Each rear corner of a tape-guided towing robot needs a seat for a fixed castor, 600 a year in all. Measured from the wheel's centre, the frame offers a bulkhead 61 mm ahead, a tail plate 62 mm behind and a side wall 40 mm outboard, all of weldable steel. The castor's top plate, 100 mm along and 78 mm across, bolts on from below with four M6 screws at 80 mm along and 60 mm across. On the left side a fuse holder stands on top, with M4 screws 18 mm ahead of the centre, 17 mm outboard and 39 mm inboard. The wheel normally carries 100 N, but up to about 600 N when the drive wheels are lifted and the battery drawer is out.

A flat plate welded into the corner is enough, because the frame already gives it three edges to stand on. It is laser-cut from S235, 123 x 93 mm. The inner edge stays free, 53 mm inboard of the wheel's centre. The welds go on top, because the castor's plate ends 1 mm from the side wall and leaves no room for a bead below.

The thickness of 6 mm gives the M6 screws one diameter of thread, so no nuts are needed above the castor. It is also ample for strength. Even if only the front and rear edges carried 600 N at mid-span, the moment would be 600 x 123 / 4 = 18,450 N mm, and the stress about 33 MPa.

Both sides use the same plate, turned over. The fuse holder's two M4 threads are therefore in every plate and stay empty on the right, which costs less than keeping two versions.

The model, in CadQuery:

```python
"""Wheel shelf, as it lies on the right. The origin is above the wheel's centre, at half the plate's thickness; x points backward, y outboard."""

import cadquery as cq

HALF = 208                      # from the robot's middle to the outside of a side wall
WALL = 3
INSIDE = HALF - WALL
TAIL_SEAM_X = 667
FLOOR_T = 6
SHELF_Y = 112
REAR_BULKHEAD_X = 541
TAIL_PLATE_X = TAIL_SEAM_X - WALL
REAR_X = 602
REAR_Y = 165
REAR_HOLES = (80, 60)
FUSE_X = 584
FUSE_Y = -154

FUSE_SCREWS = [(FUSE_X, FUSE_Y + y) for y in (-28, 28)]

shelf = (
    cq.Workplane("XY", origin=(REAR_BULKHEAD_X - REAR_X, SHELF_Y - REAR_Y, -FLOOR_T / 2))
    .box(TAIL_PLATE_X - REAR_BULKHEAD_X, INSIDE - SHELF_Y, FLOOR_T, centered=False)
    .faces(">Z")
    .workplane(origin=(0, 0, 0))
    .rarray(*REAR_HOLES, 2, 2)
    .hole(6)
    .pushPoints([(x - REAR_X, -y - REAR_Y) for x, y in FUSE_SCREWS])
    .hole(4)
)

result = shelf
```
